Each motor controller on a spraying drone's arm sits in a case that is open at the bottom. This part closes it.

Datum: centre of the case's main rectangle, x towards the motor; mm.

- Case rim: 132 x 70 with 6 mm corners, plus an extension 54 wide that reaches x 98.
- A foam sheet between rim and part is squeezed from 1.5 to 1.
- M3 screws at (±55, ±21) clamp 6 mm spacers directly on the part; two more at (93, ±22.5) clamp against cast stops.
- A power socket of 22 diameter passes through at (-40, 0). Its 28 flange presses the foam from inside and must be backed.
- Depth available below the squeezed foam: 1.7, down to the ribs of the two cheeks that hold the case. The ribs cross under the part at x -66, 0 and 66.
- Rotor wash, spray and hosing.
- 40,000 a year.

A flat plate does everything asked here, and at 40,000 a year a compound die pays: it blanks the outline and pierces all seven holes in one stroke, so they stay true to the edge. I choose 5052-H32 sheet, which resists the wet and chemicals well, and paint it.

The gauge is 1.5 mm, which leaves 0.2 mm above the cheeks' ribs; the next common gauge, 2 mm, would foul them. The narrowest web, between a front screw hole and the long edge, is 2.8 mm. That is wider than the sheet is thick, so it survives piercing.

The outline repeats the case rim, extension included, and backs the foam everywhere. Screw holes are 3.4 mm. The socket's hole is 22.6 mm: it clears the 22 mm body by 0.3 mm all round and leaves a ring 2.7 mm wide under the flange to press the foam against.

The part in FreeCAD (millimetres):

```python
"""Controller floor."""

import math
import FreeCAD as App
import Part
from FreeCAD import Vector

SIDES = (1, -1)
CLEAR = {3: 3.4, 4: 4.5, 5: 5.5, 6: 6.6, 8: 9, 10: 11}
ESC_CASE = (66, 35)
ESC_NOSE = (98, 27, 48)
ESC_SCREW = (55, 21)
ESC_NOSE_SCREW = (93, 22.5)
FLOOR_T = 1.5
ESC_INLET_X = -40
POWER_PLUG_D = 22


def corners(a, b):
    return [(a, b), (-a, b), (-a, -b), (a, -b)]


def outline(points):
    """A polygon with rounded corners; a point's third number is its own radius."""
    spots, radii = [Vector(x, y, 0) for x, y, r in points], [r for x, y, r in points]
    bends = []
    for before, at, after, radius in zip(spots[-1:] + spots, spots, spots[1:] + spots[:1], radii):
        a, b = (before - at).normalize(), (after - at).normalize()
        half = a.getAngle(b) / 2
        reach = radius / math.tan(half)
        middle = at + (a + b).normalize() * (radius / math.sin(half) - radius)
        bends.append((at + a * reach, middle, at + b * reach))
    edges = []
    for bend, following in zip(bends, bends[1:] + bends[:1]):
        edges.append(Part.Arc(*bend).toShape())
        edges.append(Part.LineSegment(bend[-1], following[0]).toShape())
    return Part.Face(Part.Wire(edges))


ESC_NOSE_SCREWS = [(ESC_NOSE_SCREW[0], s * ESC_NOSE_SCREW[1]) for s in SIDES]
ESC_PLAN = [(-ESC_CASE[0], -ESC_CASE[1], 6), (ESC_CASE[0], -ESC_CASE[1], 6), (ESC_CASE[0], -ESC_NOSE[1], 1), (ESC_NOSE[0], -ESC_NOSE[1], 4),
            (ESC_NOSE[0], ESC_NOSE[1], 4), (ESC_CASE[0], ESC_NOSE[1], 1), (ESC_CASE[0], ESC_CASE[1], 6), (-ESC_CASE[0], ESC_CASE[1], 6)]
ESC_FLOOR_HOLES = [*[(x, y, CLEAR[3]) for x, y in corners(*ESC_SCREW) + ESC_NOSE_SCREWS], (ESC_INLET_X, 0, POWER_PLUG_D + 0.6)]
points = ESC_PLAN
holes = ESC_FLOOR_HOLES
thickness = FLOOR_T

piece = outline(points).extrude(Vector(0, 0, thickness))
for x, y, d in holes:
    piece = piece.cut(Part.makeCylinder(d / 2, thickness + 2, Vector(x, y, -1)))

result = piece
Part.show(result)
```
